A cargo multirotor of 28.9 kg lands on two skids of carbon tube, 25 mm outside and 22 mm inside. We need an end piece for both ends of each tube, four to an aircraft and 200 a year, that closes the tube and serves as the foot.

The feet alone should touch level ground. The nearest other fitting on the skid is a tee 30 mm across, concentric with the tube, 74 mm in from its end. A landing at 3 g puts 213 N on each foot, often on gravel or concrete and with some sliding. Mud, rain and grit are normal. A worn foot has to be changed in the field without disturbing the tube's other joints.

To touch first, the foot must be larger than the 30 mm tee. At 31 mm across it holds the tee 0.5 mm off level ground.

It is a cup turned from 6061 bar and anodised, since bare carbon tube would fray on gravel. The bore is 25.1 mm, a push fit. It takes in 37 mm of tube, so the foot cannot rock on a sliding landing. A solid 5 mm end closes the tube and takes the knocks, with a 1.5 mm chamfer so that it rides over stones.

Two M3 set screws hold it, and a worn cap comes off with one key. They sit 70° apart on the upper side, away from the ground, and press the tube down into the bore. The wall is 2.95 mm, so 3 mm screws end flush with the skin. They are tightened to only 0.2 N m, about 330 N each, with medium threadlocker: the tube's 1.5 mm wall has nothing behind it, and the full torque of an M3 would crush it.

The model, in OpenSCAD:

```openscad
// Skid cap. z = 0 is the outer face of its closed end, z runs in along the skid, and +y is up on the aircraft.

$fn = 96;
eps = 0.01;

SKID_D = 25;
SKID_CAP_D = 31;
SKID_CAP_L = 42;
SKID_CAP_END = 5;
CAP_SCREW_Z = 20;
CAP_SCREW_ANGLES = [55, 125];

cap_r = SKID_CAP_D / 2;
bore_r = SKID_D / 2 + 0.05;

module radial_bore(radius, angle, z, d, depth) {
    translate([0, 0, z])
        rotate([0, 90, angle])
            translate([0, 0, radius - depth])
                cylinder(d = d, h = depth + eps);
}

module skid_cap_section() {
    polygon([
        [0, 0],
        [cap_r - 1.5, 0],
        [cap_r, 1.5],
        [cap_r, SKID_CAP_L - 1],
        [cap_r - 1, SKID_CAP_L],
        [bore_r + 0.5, SKID_CAP_L],
        [bore_r, SKID_CAP_L - 0.5],
        [bore_r, SKID_CAP_END],
        [0, SKID_CAP_END]
    ]);
}

difference() {
    rotate_extrude() skid_cap_section();
    for (a = CAP_SCREW_ANGLES)
        radial_bore(cap_r, a, CAP_SCREW_Z, 3, 5);
}
```
